- Job: keep grease in, and coolant and dust out, between an iron gear housing and its flat, 10 mm aluminium cover.
- Both faces are machined and share one outline: 142 mm wide, round ends, end centres 112.5 mm apart.
- The housing has two 122 mm gear pockets on those centres, so the rim is only 10 mm wide at the ends.
- Six M4 screws clamp the joint. From the first centre, across and along: (±58, 56.25), (±44.2, −49.0), (±44.2, 161.5).
- The cover comes off for service. No pressure beyond that of greasing.
- 300 a year, plus spares.

Six small screws on a joint 254.5 mm long press unevenly, so the seal has to be soft enough to follow. I take NBR sheet, which stands grease, 1 mm thick. Screwed down to 0.8 mm it is squeezed by a fifth.

The outside follows the housing. The inside follows both pockets, which overlap into one opening, so no rubber hangs over the gears. A full sheet could sag onto them.

The screw holes are 4.5 mm. On the 10 mm rim they leave 2.75 mm of rubber on either side, and the screws hold the gasket in place while the cover goes on.

A laser cuts it from flat sheet, which needs no die at this volume.

The model, in OpenSCAD:

```openscad
// Cover gasket.

$fn = 192;

CLEARANCE_M4 = 4.5;  // ISO 273, medium
CHEEK_R = 71;
CHEEK_POCKET_R = 61;
SIDE_GEAR_MODULE = 2.5;  // one turns in each pocket
SIDE_GEAR_TEETH = 45;
CROSS_AT = SIDE_GEAR_MODULE * SIDE_GEAR_TEETH;
GASKET = 1;

function polar(r, angle) = [r * cos(angle), r * sin(angle)];

GEAR_COVER_SCREWS = concat(
    [for (y = [-58, 58]) [y, CROSS_AT / 2]],
    [for (end = [[0, 270], [CROSS_AT, 90]], a = [-42, 42])
        [0, end[0]] + polar(66, end[1] + a)]
);

// A round-ended slot between two centres.
module slot(width, a, b) {
    hull()
        for (p = [a, b])
            translate(p) circle(d = width);
}

module discs(r, points) {
    for (p = points)
        translate(p) circle(r);
}

module cheek_outline() {
    slot(2 * CHEEK_R, [0, 0], [0, CROSS_AT]);
}

linear_extrude(GASKET)
    difference() {
        cheek_outline();
        discs(CHEEK_POCKET_R, [[0, 0], [0, CROSS_AT]]);
        discs(CLEARANCE_M4 / 2, GEAR_COVER_SCREWS);
    }
```
